- Closes the top of a two-finger gripper's body, over a greased worm gear. Datum: the body's top face and the worm's axis; the fingers open along x.
- The top face is 54 mm long and 27 mm wide, with four M3 threads at x ±19, y ±9 mm.
- A thrust bearing, 14 mm across, pushes up against the part with 1,150 N at full grip.
- The worm's shaft end turns in a plain bush, 8 mm outside.
- A slot 10.4 mm wide runs along x through the body. Its ends, near x ±27 mm, must be shut to 10 mm below the top, to keep the grease in.
- At full opening a lever in the slot comes close: its eye has a 6 mm radius about x ±20.55, 13.9 mm down.
- The gear's teeth swing in the slot too, 10 mm wide, with their tips 23.4 mm from a pivot at x 30.75 mm, 18 mm down. At full opening the corner of the end tooth stands 50.3° above the pivot's level, near x 16 mm.
- Links pass on both sides, 27.4 mm apart.
- 4,000 a year.

The bearing's push decides the plate. Taken as a beam between screws 38 mm apart, it bends with 1,150 × 38 / 4 = 10,900 N mm. Beside the 8 mm hole, 19 mm of width and 4 mm of thickness give 50.7 mm³, so 215 MPa. That is too close to the yield of 6061, so I mill the palm from 7075-T6 flat bar.

It is 56 × 27 mm: it covers the body's top and stays between the links. The screws are countersunk, so nothing stands up between the fingers, and each carries about 290 N. The centre hole is reamed for the bush, which steadies the shaft's end.

Two lugs hang from the ends and shut the slot. They are 10 mm wide, with 0.2 mm of play each side, and 10 mm long. At 2.5 mm thick they clear the lever's eye by 0.3 mm at full opening. Plate and lugs are one piece, so there is no extra cover to lose.

A flat underside leaves the gear's end tooth no room: at full opening its corner rises 23.4 × sin 50.3° = 18.0 mm from the pivot, and touches the plate. So the underside has a pocket 0.5 mm deep and 11 mm wide, from x 12 to 20 mm, which clears the corner by 0.5 mm. The other end has the same, so that the plate fits either way round. The bending there is at most 575 × 7 = 4,000 N mm, which gives 73 MPa in 3.5 mm of plate.

CAD program (FreeCAD, mm):

```python
"""Palm."""

import FreeCAD as App
import Part
from FreeCAD import Vector

CLEAR = {2: 2.4, 3: 3.4, 4: 4.5, 5: 5.5, 6: 6.6, 8: 9}
SUNK_HEAD = 6.72  # ISO 10642 M3
GRIP_W = 27
PALM_L, PALM_T, PALM_SCREWS, PALM_LUG = 56, 4, (38, 18), (2.5, 10)
PALM_POCKET = (12, 20, 11, 0.5)  # from x, to x, width, depth
KNUCKLE_T = 10


def rounded_box(x0, x1, width, z0, z1, radius):
    """A box centred on y = 0, with its upright edges rounded."""
    box = Part.makeBox(x1 - x0, width, z1 - z0, Vector(x0, -width / 2, z0))
    upright = [e for e in box.Edges if e.BoundBox.ZLength > (z1 - z0) / 2]
    return box.makeFillet(radius, upright)


def both_ends(shape):
    return [shape, shape.rotated(Vector(0, 0, 0), Vector(0, 0, 1), 180)]


def palm_holes():
    x, y = PALM_SCREWS[0] / 2, PALM_SCREWS[1] / 2
    r, wide = CLEAR[3] / 2, SUNK_HEAD / 2 + 0.5
    holes = [Part.makeCylinder(4, PALM_T + 2, Vector(0, 0, -1))]
    for px, py in [(-x, -y), (x, -y), (x, y), (-x, y)]:
        holes.append(Part.makeCylinder(r, PALM_T + 2, Vector(px, py, -1)))
        holes.append(Part.makeCone(r, wide, wide - r, Vector(px, py, PALM_T + 0.5 - (wide - r))))
    return holes


def palm_lug():
    """It hangs in the body's slot and shuts its end above the lever."""
    return rounded_box(PALM_L / 2 - PALM_LUG[0], PALM_L / 2, KNUCKLE_T, -PALM_LUG[1], 0, 0.8)


def palm_pocket():
    """Room in the underside for the corner of the gear's end tooth at full opening."""
    x0, x1, width, depth = PALM_POCKET
    return rounded_box(x0, x1, width, 0, depth, 2)


palm = rounded_box(-PALM_L / 2, PALM_L / 2, GRIP_W, 0, PALM_T, 4)
for lug in both_ends(palm_lug()):
    palm = palm.fuse(lug)
palm = palm.removeSplitter()
for room in both_ends(palm_pocket()) + palm_holes():
    palm = palm.cut(room)

result = palm.removeSplitter()
Part.show(result)
```
